- Houses the colour valves of a paint robot and rides on its moving arm.
- Datum: the box's centre, with z along its length.
- Inside: a valve block, 220 mm long and 100 mm over its valves, 2.6 kg. It lies against one wall and has two M8 threads at z = ±90.
- Outside that same wall: a steel bracket, whose screws reach into the valve block.
- On a neighbouring wall: a paint regulator, 115 × 72 mm, 0.9 kg, centred at z = −15 and 8 mm from the wall's middle towards the bracket. Two M4 screws 80 mm apart hold it, and paint enters through its middle.
- Paint returns into the box through a grommet in a 10 mm hole at z = 138, in line with the regulator.
- Both ends take caps that carry hoses and overlap the box by 14 mm.
- The arm swings at up to 140°/s. Paint mist and solvent wipes. 300 a year.

Everything here asks for flat walls, and the hoses ask for open ends. Square tube gives both with one saw cut, so there is nothing to fold or weld. I use 6061-T6, 120 × 120 × 4 mm, painted. The inside is 112 mm wide, which leaves 6 mm beside the valves on each side. At 340 mm long there is room beyond the 220 mm block for tubes to turn towards the end caps.

Two 9 mm holes at z = ±90 let the bracket's screws pass through the wall into the valve block. The wall is clamped between them, and the 2.6 kg hang on the bracket and not on thin threads.

The regulator is light, so its M4 screws hold in threads cut through the 4 mm wall, more than five turns each. Four more such threads, 7 mm from the ends, take the caps' side screws. Two 10 mm holes lead the paint out to the regulator and back in. All holes are drilled in one jig.

The model, in FreeCAD:

```python
"""Process box."""

import FreeCAD as App
import Part
from FreeCAD import Vector

CLEARANCE = {3: 3.4, 4: 4.5, 5: 5.5, 6: 6.6, 8: 9, 10: 11, 12: 13.5, 16: 17.5}
PROCESS_SIDE, PROCESS_WALL, PROCESS_LENGTH, PROCESS_CAP = 120, 4, 340, 24
X, Y, Z = Vector(1, 0, 0), Vector(0, 1, 0), Vector(0, 0, 1)
SIDES = (1, -1)


def drilled(at, out, d, depth):
    return [Part.makeCylinder(d / 2, depth + 2, p + out, -out) for p in at]


def tapped(at, out, size, depth):
    return drilled(at, out, size, depth)


def rounded_box(side, radius):
    box = Part.makeBox(side, side, PROCESS_LENGTH, Vector(-side / 2, -side / 2, -PROCESS_LENGTH / 2))
    return box.makeFillet(radius, [e for e in box.Edges if e.BoundBox.ZLength > 1])


REGULATOR = Vector(-PROCESS_SIDE / 2, 8, -15)
REGULATOR_SCREWS = [Z * -40, Z * 40]
GROMMET, GROMMET_HOLE = Vector(-PROCESS_SIDE / 2, 8, 138), 10
CAP_POCKET = PROCESS_CAP - 10
PROCESS_HOLES = [*drilled([Vector(0, PROCESS_SIDE / 2, z) for z in (-90, 90)], Y, CLEARANCE[8], PROCESS_WALL),
                 *drilled([REGULATOR, GROMMET], -X, GROMMET_HOLE, PROCESS_WALL),  # paint out to the regulator, and back in
                 *tapped([REGULATOR + p for p in REGULATOR_SCREWS], -X, 4, PROCESS_WALL)]
for s in SIDES:
    PROCESS_HOLES += tapped([Vector(s * PROCESS_SIDE / 2, 0, e * (PROCESS_LENGTH - CAP_POCKET) / 2) for e in SIDES], X * s, 4, PROCESS_WALL)

box = rounded_box(PROCESS_SIDE, 2 * PROCESS_WALL)
box = box.cut(rounded_box(PROCESS_SIDE - 2 * PROCESS_WALL, PROCESS_WALL))

result = box.cut(PROCESS_HOLES)
Part.show(result)
```
